- In a petrol-electric drone the fuel tank's outlet well passes down through the electronics bay. This part walls it off, so that any leak runs out below.
- It stands between two plates 2.28 mm thick, with inner faces 48 mm apart and a 36.4 mm hole in each on one vertical axis.
- The plastic well enters from above. It is 30 mm across at most; the tip of an elbow on its end reaches 16.2 mm from its axis.
- The joints to both plates must hold petrol back.
- No load beyond handling and vibration.
- 150 a year.

A round wall between two round holes is a turning job, and 6061 tube stock leaves little to remove. Petrol doesn't attack it, and it is anodised like the plates.

The bore is 34 mm, so the 30 mm well drops through with 2 mm all round and the elbow's tip with 0.8 mm. The outside is 38 mm, a 2 mm wall. Each end steps down to a spigot of 36.2 mm, which centres in the 36.4 mm hole. The shoulders are 48 mm apart and overlap the plates by 0.8 mm all round. That narrow land only locates the sleeve; a fuel-proof sealant in the joint does the sealing.

The spigots are 2 mm long in 2.28 mm plates, so they don't stand proud. A 0.5 mm chamfer leads them in. Both ends are alike, so the sleeve can't be fitted upside down.

The part in build123d (millimetres):

```python
"""Drain sleeve."""

from build123d import *

LEAD_IN = 0.5
GAP = 48
PILOT_L, PILOT_PLAY = 2, 0.2  # spigots that stand in the plates' holes
DRAIN_D, DRAIN_BORE, DRAIN_HOLE = 38, 34, 36.4  # walls the fuel well off from the electrics


def outline(corners, plane=Plane.XY):
    """A closed polygon; a third number rounds that corner."""
    with BuildSketch(plane) as sketch:
        Polygon(*[c[:2] for c in corners], align=None)
        for x, y, r in (c for c in corners if len(c) > 2 and c[2]):
            fillet(sketch.vertices().sort_by_distance((x, y, 0))[0], r)
    return sketch.sketch


def turned(profile):
    """Revolves a half section of (radius, z) corners about Z."""
    revolve(outline(profile, Plane.XZ), Axis.Z)


def pilot_profile(d, plate_hole):
    """The upper end of a tube that stands between the plates, from its tip to its shoulder."""
    r, tip = (plate_hole - PILOT_PLAY) / 2, GAP / 2 + PILOT_L
    return [(r - LEAD_IN, tip), (r, tip - LEAD_IN), (r, GAP / 2), (d / 2, GAP / 2)]


d = DRAIN_D
inside = DRAIN_BORE
plate_hole = DRAIN_HOLE

end = [(inside / 2, GAP / 2 + PILOT_L), *pilot_profile(d, plate_hole)]
with BuildPart() as part:
    turned(end + [(r, -z) for r, z in end[::-1]])

result = part.part
```
